An operator slides a spring-loaded latch 14 mm sideways to free a breaker truck, then pulls the truck out by the same grip. The grip stands on the front face of the latch, a bar 12 mm thick; measured forward from that face, the truck's beam fills 10 to 15 mm, and the shut cabinet door begins at 73 mm. It passes through the beam in two slots 100 mm apart, each 10.2 mm high and 24.2 mm long, whose ends must stop the latch; the spring needs about 30 N, a pull of 150 N should be allowed for (a tenth of the weight of the 150 kg truck), and 1,200 grips are needed a year.

One bent rod serves as grip and as travel stop. At 10 mm thick its legs run in the 10.2 mm slots, and 24.2 - 10 leaves the latch its 14 mm of movement.

The bow stands 50 mm off the latch. That leaves 25 mm for the fingers between beam and rod, 90 mm between the legs, and 23 mm to the shut door. The bends have a 15 mm radius on the centreline.

A pull of 150 N at the middle, with the bow taken as freely supported, gives 150 × 100 / 4 = 3,750 N mm. Over the rod's 98 mm³ that is 38 MPa.

Both ends are tapped M5, 12 mm deep, so screws come from behind through the latch and nothing stands out on the operator's side. The thread leaves 2.5 mm of wall.

Stainless 304 rod needs no coating, which hands and slot edges would wear through.

CAD program (CadQuery, mm):

```python
"""Latch handle."""

import cadquery as cq

HANDLE_SPAN = 100
HANDLE_D = 10
HANDLE_H = 45
HANDLE_R = 15

half = HANDLE_SPAN / 2
bow = (
    cq.Workplane("XZ")
    .moveTo(-half, 0)
    .lineTo(-half, HANDLE_H - HANDLE_R)
    .tangentArcPoint((HANDLE_R, HANDLE_R))
    .lineTo(half - HANDLE_R, HANDLE_H)
    .tangentArcPoint((HANDLE_R, -HANDLE_R))
    .lineTo(half, 0)
    .wire()
)
handle = cq.Workplane("XY").moveTo(-half, 0).circle(HANDLE_D / 2).sweep(bow)

holes = cq.Workplane("XY").pushPoints([(-half, 0), (half, 0)]).circle(5 / 2).extrude(12)

result = handle.cut(holes)
```
